Two of these hold a 15 kg battery down on the steel floor of a pallet truck's head, 600 a year. The battery is 176 mm long in the driving direction and 172 mm high. A foam pad lies on top of it and should be squeezed from 3 to 2 mm. The floor has M5 threads on the holder's line, 102.5 mm before and behind the battery's middle. Walls stand 121.5 mm in front of that middle and 113.5 mm behind it, and a plate covers the bay 179 mm above the floor. In an emergency stop at 0.6 g the battery pushes forward with 88 N, shared by both holders. Mechanics take it out with hand tools.

A hat bent from flat bar holds the battery down and stops it sliding, in one piece with two screws. I use S235, 30 x 3 mm, punched, bent and zinc plated.

Inside, the hat is 177 mm long and 174 mm high. That is 0.5 mm of play at each end of the battery, and 2 mm above it for the squeezed pad. Outside it is 177 mm high, under the plate at 179.

In a stop each strap takes 44 N. If one leg held that alone, at half height, it would bend with 44 x 86 = 3.8 N m; on 45 mm³ that is 84 MPa, against a yield of 235.

The feet reach 111.5 mm from the middle, short of the nearer wall. Their holes are 6 mm for M5, which takes up the spread of four bends. The inside radius equals the thickness.

The model, in build123d:

```python
"""Battery strap."""

from build123d import *

BATTERY = (211, 176, 172)
STRAP_W = 30
STRAP_T = 3
STRAP_FOOT = 23
STRAP_SCREW = 14
PAD_SQUEEZED = 2
STRAP_SPAN, STRAP_H = BATTERY[1] + 1, BATTERY[2] + PAD_SQUEEZED
CLEAR = {3: 3.4, 4: 4.5, 5: 5.5, 6: 6.6, 8: 9}
UP = (Align.CENTER, Align.CENTER, Align.MIN)
CUT = Mode.SUBTRACT


def strip(points, t, r):
    """The section of a bent sheet: the points run along one face, and the metal lies to their left."""
    ways = [(Vector(b) - Vector(a)).normalized() for a, b in zip(points, points[1:])]
    lefts = [Vector(-w.Y, w.X) for w in ways]
    other = [Vector(p) + (a + b) * (t / (1 + a.dot(b))) for p, a, b in zip(points, lefts[:1] + lefts, lefts + lefts[-1:])]
    with BuildSketch() as section:
        Polygon(*points, *[(p.X, p.Y) for p in reversed(other)], align=None)
        for k in range(1, len(points) - 1):
            outside, inside = (points[k], other[k])[:: 1 if ways[k - 1].cross(ways[k]).Z > 0 else -1]
            fillet(section.vertices().sort_by_distance(Vector(outside))[0], r + t)
            fillet(section.vertices().sort_by_distance(Vector(inside))[0], r)
    return section.sketch


leg, top, foot = STRAP_SPAN / 2, STRAP_H, STRAP_SPAN / 2 + STRAP_FOOT
with BuildPart() as strap:
    side = strip([(-foot, 0), (-leg, 0), (-leg, top), (leg, top), (leg, 0), (foot, 0)], STRAP_T, STRAP_T)
    extrude(Plane.YZ * side, amount=STRAP_W / 2, both=True)
    with Locations((0, leg + STRAP_SCREW), (0, -leg - STRAP_SCREW)):
        Cylinder(CLEAR[5] / 2 + 0.25, STRAP_T, align=UP, mode=CUT)

result = strap.part
```
